Needed: the axle of a robot's elbow. It is fixed in the forearm's housing and turns in a fork. Positions run along the axis from the arm's middle plane.

- The housing spans −80 to 120 mm. Its bores are 70 mm from −80 to −30, and 72 mm from 70 to 120, with a 100 mm hollow between them.
- Tapered bearings 32014 (70 mm bore) sit at −133 to −108 and at 193 to 218. Their cups rest in the fork.
- Lip seals for 70 mm lie inboard of the bearings.
- M70×2 locknuts, 14 mm wide, set the preload from outside.
- Caps close the fork at −150 and 235.
- A link loads the housing at 80 mm with up to 114 kN, to and fro.
- The pin goes in from the plus side, with the housing already in the fork.
- 500 a year.

The load splits between the bearings, and the plus side takes 114 × 200 / 326 = 70 kN. Where the pin leaves its collar, 75 mm from that bearing, its 70 mm section sees about 160 MPa, reversing. The 72 mm seat on the collar's other side sees as much. Sharp corners would raise the stress about 2.5 times, to 400 MPa, while turned 42CrMo4 bar as sold, at about 30 HRC, bears some 300 MPa reversing in this size, so the pin could crack at its collar. So both corners have a radius of 3 mm, polished smooth, the inner one sunk into the collar's face so that it clears the housing. That brings the stress in the corners down to about 290 MPa, where the smoother surface bears some 350. But the 72 mm seat also rubs in its bore, and at the bore's mouth the press fit alone raises the stress about 2.5 times, to 400 MPa, which no radius cures. So the pin is also induction-hardened from 50 to 150 mm, 3 mm deep and to about 55 HRC, before it is ground. That about doubles the plain bending stress that a pressed seat bears, from 300 / 2.5 = 120 MPa to some 240, against the 160 here.

The pin must be pressed into a housing 200 mm wide from one side. So its seats are stepped, 70.04 and 72.04 mm: the small one passes the large bore freely, and both press only over the last stretch. A collar of 82 mm, 10 mm thick, stops it against the housing, with the rim 1.8 mm wide that the sunk radius leaves of its face.

The bearing seats are ground to 69.98 mm, so that the cones slide when the nuts set the preload. Each end has 12 mm of M70×2 thread behind a 67 mm relief, and stops 2 mm short of its cap.

The model, in build123d:

```python
"""Elbow pin."""

from build123d import *

LEAD_IN = 0.5
EASY = 0.02
PRESS = 0.04
FORK_NEAR = (-150, -85)
FORK_FAR = (125, 235)
NOSE_Y = (-80, 120)
NOSE_BORES = (70, 72)
AXIS = {"X": Vector(1, 0, 0), "Y": Vector(0, 1, 0), "Z": Vector(0, 0, 1)}
MID = (0, 0)


def sign(way):
    return -1 if way[0] == "-" else 1


def point(axis, spot, level):
    u, v = spot
    return Vector({"X": (level, u, v), "Y": (u, level, v), "Z": (u, v, level)}[axis[-1]])


def facing(way, level, spot=MID):
    """A place whose z points that way."""
    return Plane(point(way, spot, level), AXIS["Y" if way[-1] == "X" else "X"], AXIS[way[-1]] * sign(way)).location


def sharp(corners):
    return Face(Wire.make_polygon([Vector(c) for c in corners]))


def spun(axis, profile, spots=(MID,), mode=Mode.ADD):
    """Revolves a closed profile of (diameter, level); a third number rounds that corner."""
    face = sharp([(p[0] / 2, 0, p[1]) for p in profile])
    for d, level, radius in (p for p in profile if len(p) > 2):
        face = face.fillet_2d(radius, [face.vertices().sort_by_distance((d / 2, 0, level))[0]])
    solid = Solid.revolve(face, 360, Axis.Z)
    add([facing(axis, 0, s) * solid for s in spots], clean=False, mode=mode)


def turned(start, outside, inside=(), chamfer=LEAD_IN):
    """A round piece along Z from start: each step is (diameter, level of its end); a bore of 0 is solid.
    Outer edges are chamfered, and a third number rounds the corner in which a step ends."""
    def steps(sizes):
        return [Vector(d / 2, z) for (d, end, *_), begin in zip(sizes, [start] + [s[1] for s in sizes]) for z in (begin, end)]
    corners, profile = steps(outside) + steps(inside or [(0, outside[-1][1])])[::-1], []
    for before, p, after in zip(corners[-1:] + corners[:-1], corners, corners[1:] + corners[:1]):
        a, b = before - p, after - p
        broken = chamfer and p.X > 0 and b.cross(a).Z > 0 and min(a.length, b.length) > 2 * chamfer
        profile += [p + a.normalized() * chamfer, p + b.normalized() * chamfer] if broken else [p]
    radii = {step[:2]: step[2:] for step in outside}
    spun("Z", [(2 * p.X, p.Y, *radii.get((2 * p.X, p.Y), ())) for p in profile])


PIN_FROM, PIN_TO, PIN_THREAD = FORK_NEAR[0] + 2, FORK_FAR[1] - 2, 12
COLLAR_FILLET = 3  # in both corners at the collar, polished

# 42CrMo4, induction-hardened from 50 to 150, 3 deep and to about 55 HRC, before its seats are ground

(small, large), (near, far) = NOSE_BORES, NOSE_Y
with BuildPart() as part:  # its two seats are stepped, and it is pressed in up to its collar
    turned(PIN_FROM, [(70, PIN_FROM + PIN_THREAD), (67, PIN_FROM + PIN_THREAD + 4), (70 - EASY, near), (small + PRESS, far - 52), (large + PRESS, far + COLLAR_FILLET, COLLAR_FILLET), (78.4, far), (82, far + 10),  # the inner fillet is sunk into the collar
                      (70 - EASY, PIN_TO - PIN_THREAD - 4), (67, PIN_TO - PIN_THREAD), (70, PIN_TO)], chamfer=1)
    fillet(part.edges().sort_by_distance((0, 35, far + 10))[0], COLLAR_FILLET)  # the collar's outer corner

result = part.part
```
